A blue line of light should run round each end of a vehicle's deck, under its floor. Design the piece that brings the light to the edge. Origin: middle of the deck, x toward the end.

- Deck outline: 700 × 500 mm, corners R60. The line should be flush with it.
- It begins at each side where a shield ends, at x 150.
- Source: blue LED tape, 4.5 mm wide, 120 LEDs a metre, placed behind your part.
- M4 and 4.2 mm screws from beneath hold the deck's covers at (334, ±120), (334, ±176) and (329, ±212), and two more are free for you at (175, ±232). All pass through your part.
- Room inward: to x 298 at the end, where screw heads stand under the deck, and y 205 at the sides, tape included.
- Both ends of the deck are alike; 200 a year.

Tape set right at the edge would show as single dots and catch every knock. I set it inboard and let a flat band of blue acrylic carry the light out.

The band is 26 mm wide, three times the LEDs' 8.3 mm spacing, so their cones merge before they reach the edge. The same width takes all eight screw holes of 4.5 mm, with at least 5.7 mm of acrylic left beside each. The thickness of 5 mm just covers the 4.5 mm tape.

In plan it is a U: the deck's own outline outside, R34 at the inner corners, and arms that stop at x 150.5, half a millimetre from the shields. Cut by laser from sheet, it needs no tool, and the beam flame-polishes the edges, so light enters and leaves cleanly. The piece is symmetrical, so one shape serves both ends.

The model, in CadQuery:

```python
"""Edge light guide. Blue acrylic under one end of the deck, lit from its inner edge."""

import cadquery as cq

BOTH = (-1, 1)
LENGTH, WIDTH, CORNER_R = 700, 500, 60
SEAM = 0.5
CLEAR = {3: 3.4, 4: 4.5, 5: 5.5, 6: 6.6, 8: 9}
GUIDE_T, GUIDE_W, GUIDE_END = 5, 26, 150
GUIDE_ARM_SCREW, END_SCREW = (175, 232), (334, 120)
CAP_BOSSES = [(334, 176), (329, 212)]

UPRIGHT = (True, True, False)

opening = (
    cq.Workplane("XY")
    .box(LENGTH - 2 * GUIDE_W, WIDTH - 2 * GUIDE_W, GUIDE_T, centered=UPRIGHT)
    .edges("|Z")
    .fillet(CORNER_R - GUIDE_W)
)
rest_of_deck = (
    cq.Workplane("XY", origin=(GUIDE_END + SEAM - LENGTH / 2, 0, 0))
    .box(LENGTH, LENGTH, GUIDE_T, centered=UPRIGHT)
)

guide = (
    cq.Workplane("XY")
    .box(LENGTH, WIDTH, GUIDE_T, centered=UPRIGHT)
    .edges("|Z")
    .fillet(CORNER_R)
    .cut(opening)
    .cut(rest_of_deck)
    .faces(">Z")
    .workplane(origin=(0, 0, GUIDE_T))
    .pushPoints([(x, s * y) for x, y in [END_SCREW, GUIDE_ARM_SCREW, *CAP_BOSSES] for s in BOTH])
    .hole(CLEAR[4])
)

result = guide
```
